- Front half of the hood over a robot's charging station in a dripping tunnel.
- Datum: middle of the hood, at its top. The front is on the minus y side.
- A lid of 609 x 257 mm with 20 mm corners is welded inside the top edge. The rear half meets this one at y = 0.
- The lid stands on posts on the floor that carries the charger. The floor's underside is 105.5 mm down; the hood must reach below it. The robot's contacts pass 163 mm down.
- On the front wall: a relay on four M4 screws, 26 x 21 mm apart, around x = -98, 68 mm down; a breaker on two M6 screws at x = ±26.5, 33 mm down.
- Through the left end: mains cables in a 32 mm conduit at y = -80, 53 mm down, with a 38 mm socket for it welded inside; a 12 mm cable bush at y = -72, 90 mm down.
- 80 a year.

The hood sheds water and carries only a relay and a breaker, so thin sheet is enough: 1.5 mm DC01, which rolls and welds well and is coated after welding.

A hood in one piece would need four corners closed round on themselves. Splitting it at the middle leaves an open U with two corners, which any brake can reach, and two straight butt welds. This half is 612 mm long and 130 mm deep. Its corners are rolled to 20 mm inside, to match the lid.

At 132 mm high, the wall ends 26.5 mm below the floor's underside, so drips fall clear of the charger, and 31 mm above the robot's contacts.

All holes are laser cut in the flat: 4.5 mm for the relay, 6.6 mm for the breaker, 12 mm for the bush. The mains opening is 34 mm, smaller than the socket's 38 mm, so the socket has a rim of wall to be welded to.

CAD program (CadQuery, mm):

```python
"""Dock front. x and y count from the middle of the hood; its top is at z = 628 and its lower edge at z = 496."""

import cadquery as cq

CLEAR = {3: 3.4, 4: 4.5, 5: 5.5, 6: 6.6, 8: 9, 10: 11, 12: 14}


def four(x, y):
    return [(-x, -y), (x, -y), (x, y), (-x, y)]


def pair(x, y=0):
    return [(-x, y), (x, y)]


def about(centre, spots):
    return [(centre[0] + x, centre[1] + y) for x, y in spots]


BUSH_HOLE = 12
DOCK_L = 612
DOCK_W = 260
DOCK_Z = 496
DOCK_H = 132
DOCK_R = 20
DOCK_T = 1.5
RELAY_AT, RELAY_SCREWS, BREAKER_AT, BREAKER_SCREWS = (-98, 560), four(13, 10.5), (0, 595), pair(26.5)
CONDUIT_D = 32
CONDUIT_AT = (-80, 575)
WALL_BUSH = (-72, 538)


def block(length, depth, r):
    """A block in front of y = 0, with its two front corners rounded."""
    return (
        cq.Workplane("XY", origin=(0, -depth / 2, DOCK_Z))
        .box(length, depth, DOCK_H, centered=(True, True, False))
        .edges("|Z and <Y")
        .fillet(r)
    )


wall = block(DOCK_L, DOCK_W / 2, DOCK_R + DOCK_T).cut(
    block(DOCK_L - 2 * DOCK_T, DOCK_W / 2 - DOCK_T, DOCK_R)
)

front_holes = (
    cq.Workplane("XZ")
    .pushPoints(about(RELAY_AT, RELAY_SCREWS))
    .circle(CLEAR[4] / 2)
    .pushPoints(about(BREAKER_AT, BREAKER_SCREWS))
    .circle(CLEAR[6] / 2)
    .extrude(DOCK_W)
)
side_holes = (
    cq.Workplane("YZ")
    .pushPoints([CONDUIT_AT])
    .circle((CONDUIT_D + 2) / 2)
    .pushPoints([WALL_BUSH])
    .circle(BUSH_HOLE / 2)
    .extrude(-DOCK_L)
)

result = wall.cut(front_holes).cut(side_holes)
```
